Holds an amber warning light on the cab roof of a 1/14 scale machine.
- Datum: the roof's outer surface.
- Roof: a 0.8 mm cover sheet with a 6.5 mm hole, over a 3 mm cast wall with a 6 mm hole on the same axis.
- Lens: amber, 10.8 mm across its flat foot, 11.5 mm high, hollow to 4.2 mm. It stands on this part.
- Lamp: a 3 mm LED with a 3.8 mm collar. Its two legs span 2.9 mm and go down through the part to wires inside the cab.
- Nothing stands near it on the roof.
- Load: an accidental knock by hand.
- Outdoor use, some damp.
- Should look like a dark lamp socket.
- 400 a year, two per machine.

All the neighbours are round and share one axis, so this is a lathe part, turned from 6061-T6 bar and painted black. The spigot, the bore and the head's underside are masked: the spigot has only 0.03 mm a side in its hole, which a coat of paint would fill, and the glue under the head wants bare metal.

The head is 11 mm across, just wider than the lens, and 3.5 mm high, so that it shows as a dark ring below the amber. A 5.94 mm spigot centres it in the cast wall. At 3.5 mm long it passes the cover sheet and reaches 2.7 mm into the 3 mm wall, 2.3 mm of it at full diameter, without standing out inside. Its end is chamfered to find the hole.

The bore is 3.2 mm right through. The LED's legs pass with a little room, while its 3.8 mm collar rests on the top face and sets its height. Left bare, the legs would have only 0.15 mm a side to bare aluminium and could short on the bore. So before the lamp goes in, the pair gets one turn of 0.06 mm polyimide tape, from the collar to below the spigot; at 3.02 mm across it still passes. Lamp, lens and base are glued. The spigot takes the sideways push of a knock, but the glue under the head has to keep the base from tipping. A knock of 20 N at the lens's top, 15 mm above the roof, makes 300 N mm, or about 2.6 MPa at the edge of the glued ring from 6.5 to 11 mm. Epoxy on clean, roughened metal holds that.

The model, in FreeCAD:

```python
"""Beacon base."""

import FreeCAD as App
import Part
from FreeCAD import Vector


def turned(*profile):
    """Revolves (radius, z) corners about z."""
    points = [Vector(r, 0, z) for r, z in profile]
    face = Part.Face(Part.makePolygon(points + points[:1]))
    return face.revolve(Vector(0, 0, 0), Vector(0, 0, 1), 360)


base = turned((1.6, -3.5), (2.7, -3.5), (2.97, -3.1), (2.97, 0), (5.5, 0), (5.5, 3.5), (1.6, 3.5))  # the bore passes the LED's legs in one turn of tape

result = base
Part.show(result)
```
